- Carries one quick coupling for a vacuum hose on the side of a 60 mm square aluminium tube.
- Datum: the tube's side face. The coupling's axis runs parallel to the tube, 22 mm out from that face.
- The coupling has a G1/8 male thread 6 mm long and a 14 mm hexagon that seats against the lug; its body is 17 mm across. The hose barb comes out at the back. Air passes through the coupling, not through the lug.
- Load: allow 200 N along the coupling's axis when a hose snags.
- Outdoors, on building sites.
- 600 a year, two on each lifter.

This is a small bracket with one threaded hole, so a flat plate does it: 6061-T6, cut by laser, tapped, then welded to the tube by its square end.

The plate is 6 mm thick, which matches the coupling's thread and gives six and a half turns. It is 26 mm wide and reaches 36 mm from the tube, so 14 mm of plate lies beyond the coupling's axis and the hexagon has a full seat. A 200 N pull bends the root with 200 x 22 = 4.4 N m; over 156 mm³ that is 28 MPa, low even for metal softened by the weld. The outer corners are rounded to 8 mm, as hands and hoses pass them.

The part in CadQuery (millimetres):

```python
"""Single lug."""

import cadquery as cq

G18 = 9.73  # ISO 228 G1/8 ports
TUBE = 60
LUG_T = 6
LUG_W = 26
LUG_END = 14
COUPLING_S = (52, 74)

HALF = TUBE / 2

count = 1

reach = COUPLING_S[count - 1] - HALF + LUG_END
result = (
    cq.Workplane("XY")
    .box(reach, LUG_W, LUG_T, centered=(False, True, False))
    .edges("|Z and >X")
    .fillet(8)
    .faces(">Z")
    .workplane(origin=(0, 0, LUG_T))
    .pushPoints([(s - HALF, 0) for s in COUPLING_S[:count]])
    .hole(G18)
)
```
